Two equal jaws pull the sprue out of the mould. Please design one; 600 a year.

They hang in an 8.2 mm slot of the gripper's body, each on a 5 mm pin, 15 mm to either side of the middle. The body ends 8 mm below the pins. Take the jaw's pin as datum, jaw shut.

A link spreads the jaws' upper ends. It takes a 4 mm pin, 30 mm up and 2 mm inward. The link is 3.4 mm thick and lies in the same slot, between 0.5 and 4 mm to one side of the middle.

The sprue is 6 to 10 mm thick and still warm. It is gripped 53 mm below the pin, and the jaws open 10° each. On a 10 mm sprue the link gives 39 N at the grip. The gripper then moves sideways, across the jaws' thickness, with up to 154 N, to strip a sprue that sticks. It must not slip through.

With 39 N a jaw, friction can't hold against 154 N, so the jaw has to bite. Its face is 23 mm high, with five round grooves at 4 mm pitch, and three vee grooves cut across them. The vees leave edges that stand against the sideways pull. How well they hold has to be tried on real sprues.

I mill it from flat C45, 8 mm thick for the 8.2 mm slot. The lowest 25 mm are hardened, so the teeth stay sharp.

The shank is 10 mm wide and bends inward to the grip. Half the strip force, 77 N, acts 45 mm below the body's edge: 3.5 Nm, or 32 MPa. At 65 mm overall below the pin, the tip swings out 11 mm, enough to pass round a 10 mm sprue.

From 24 mm up, the tail is cut back to 4.4 mm, so the link lies beside it within the slot. The pivot hole is reamed to run, the tail's hole to grip its pin.

The model, in CadQuery:

```python
"""Jaw. Built about its pin, as it stands when shut; +y is outward."""

import cadquery as cq

PRESS = 0.02  # off the tail's hole, so that it grips its pin, which is m6

JAW_Y = 15
JAW_T = 8
JAW_PIN = 5
JAW_LENGTH, JAW_TAIL, TAIL_STEP = 65, (-2, 30), (-0.4, 24)  # the tail's pin about the jaw's: y, z; its rebate: x, z
CROSS_CUTS, CROSS_CUT_DEPTH, JAW_FACE = (-2.4, 0, 2.4), 0.9, 23  # vee grooves across the serrations: the teeth bite when the sprue is stripped
LINK_PIN = 4
LEAD_IN = 0.3


def outline(corners):
    """A sketch through corners (a, b), or (a, b, radius) where one is rounded."""
    points = [c[:2] for c in corners]
    sketch = cq.Sketch().polygon(points + points[:1])
    for a, b, radius in (c for c in corners if len(c) == 3):
        sketch.vertices(cq.selectors.NearestToPointSelector((a, b, 0))).fillet(radius).reset()
    return sketch


face, tip, (y, z) = -JAW_Y + 0.1, -JAW_LENGTH, JAW_TAIL
profile = outline([
    (5.5, 2, 15), (y + 4.5, z + 4.5, 4), (y - 4.5, z + 4.5, 4), (-4.5, 0), (-4.5, -30, 10),
    (face, tip + JAW_FACE), (face, tip), (face + 8, tip, 2), (5.5, -36, 15),
])
profile.push([(face - 0.6, tip + 3.5 + 4 * k) for k in range(5)]).circle(1.7, mode="s").reset()  # serrations
part = cq.Workplane("YZ", origin=(-JAW_T / 2, 0, 0)).placeSketch(profile).extrude(JAW_T)

for x in CROSS_CUTS:
    groove = (
        cq.Workplane("XY", origin=(0, 0, tip))
        .polyline([(x - CROSS_CUT_DEPTH, face), (x + CROSS_CUT_DEPTH, face), (x, face + CROSS_CUT_DEPTH)])
        .close()
        .extrude(JAW_LENGTH)
    )
    part = part.cut(groove)

rebate = (
    cq.Workplane("XY")
    .box(JAW_T + TAIL_STEP[0], 2 * JAW_Y, 2 * z - TAIL_STEP[1], centered=False)
    .translate((-JAW_T, -JAW_Y, TAIL_STEP[1]))
)
part = part.cut(rebate)

jaw_hole, tail_hole = JAW_PIN + 0.03, LINK_PIN - PRESS
result = (
    part.copyWorkplane(cq.Workplane("YZ", origin=(JAW_T / 2, 0, 0)))
    .pushPoints([(0, 0)])
    .cskHole(jaw_hole, jaw_hole + 2 * LEAD_IN, 90)
    .pushPoints([(y, z)])
    .cskHole(tail_hole, tail_hole + 2 * LEAD_IN, 90)
)
```
